Needed: the link between a cutter motor's shaft and the blade disc of a robotic mower, 10,000 a year.

Heights are from the hub's lower face, z = 0, upward.

- Shaft: 8 diameter, from z 0.5 to a 10 mm shoulder at z 18, M4 thread in its end. Key 2 wide, z 3 to 15, standing 0.9 proud.
- Disc: 3 thick, from z 0 to 3, centre hole 18.1, three 4.5 holes on a 32 circle, fastened from below with M4 × 8 screws. It must come off without the hub.
- Above: screw heads down to z 13 between radii 16.5 and 23.5; a coaxial bore that begins at z 17 with a diameter of 23.5 and narrows slowly upward.
- 3,200 rpm; torque 0.18 N m, 0.4 at peak. One lost blade pulls sideways with about 27 N.
- Wet clippings, sap.

True running matters more than strength here: at 0.4 N m the key carries only 400 / 4 = 100 N. The hub is therefore turned from 6061-T6 bar, with bore, pilot and disc seat cut in one chucking, so that the disc sits square and central to the shaft.

A neck of 18 mm runs the full 18 mm length. Its top bears on the shaft's shoulder, and a washer and M4 screw clamp it from below, since the shaft ends 0.5 mm inside. It enters the bore above with more than 2.5 mm to spare all round.

The flange is 44 mm wide and 6 mm thick, from z 3 to 9. It stays 4 mm under the motor's screw heads. Its three M4 threads take 5 mm of each disc screw, with 4 mm of metal outside them. The last 3 mm of neck centre the disc.

The keyway is broached through, 2 mm wide and 1 mm deep.

CAD program (FreeCAD, mm):

```python
"""Disc hub."""

import FreeCAD as App
import Part
from FreeCAD import Vector
import math

DISC_SEAT_Z = 57
DISC_PCD = 32
DISC_HUB_D, DISC_HUB_T, DISC_HUB_NECK, DISC_HUB_Z, CUTTER_SHAFT, CUTTER_KEY, CUTTER_KEYWAY = 44, 6, 18, (54, 72), 8, (2, 2, 12), 1


def side_view(points, y=0):
    """A face through (x, z) corners."""
    corners = [Vector(x, y, z) for x, z in points]
    return Part.Face(Part.makePolygon(corners + corners[:1]))


def turned(points):
    """An (r, z) profile revolved about z."""
    return side_view(points).revolve(Vector(0, 0, 0), Vector(0, 0, 1), 360)


def disc_hub_line():
    """The hub's outer profile, from its lower face at z = 0."""
    neck, r, z0, top = DISC_HUB_NECK / 2, DISC_HUB_D / 2, DISC_SEAT_Z - DISC_HUB_Z[0], DISC_HUB_Z[1] - DISC_HUB_Z[0]
    return [(neck - 0.5, 0), (neck, 0.5), (neck, z0), (r - 0.5, z0), (r, z0 + 0.5), (r, z0 + DISC_HUB_T - 0.5), (r - 0.5, z0 + DISC_HUB_T), (neck, z0 + DISC_HUB_T), (neck, top - 0.5), (neck - 0.5, top)]


top, r = DISC_HUB_Z[1] - DISC_HUB_Z[0], CUTTER_SHAFT / 2
hub = turned([(r, 0), *disc_hub_line(), (r + 0.3, top), (r, top - 0.3)])
hub = hub.cut(Part.makeBox(r + CUTTER_KEYWAY, CUTTER_KEY[0], top, Vector(0, -CUTTER_KEY[0] / 2, 0)))  # keyway to DIN 6885
for angle in (60, 180, 300):
    a = math.radians(angle)
    hub = hub.cut(Part.makeCylinder(4 / 2, top, Vector(DISC_PCD / 2 * math.cos(a), DISC_PCD / 2 * math.sin(a), 0)))  # M4

result = hub
Part.show(result)
```
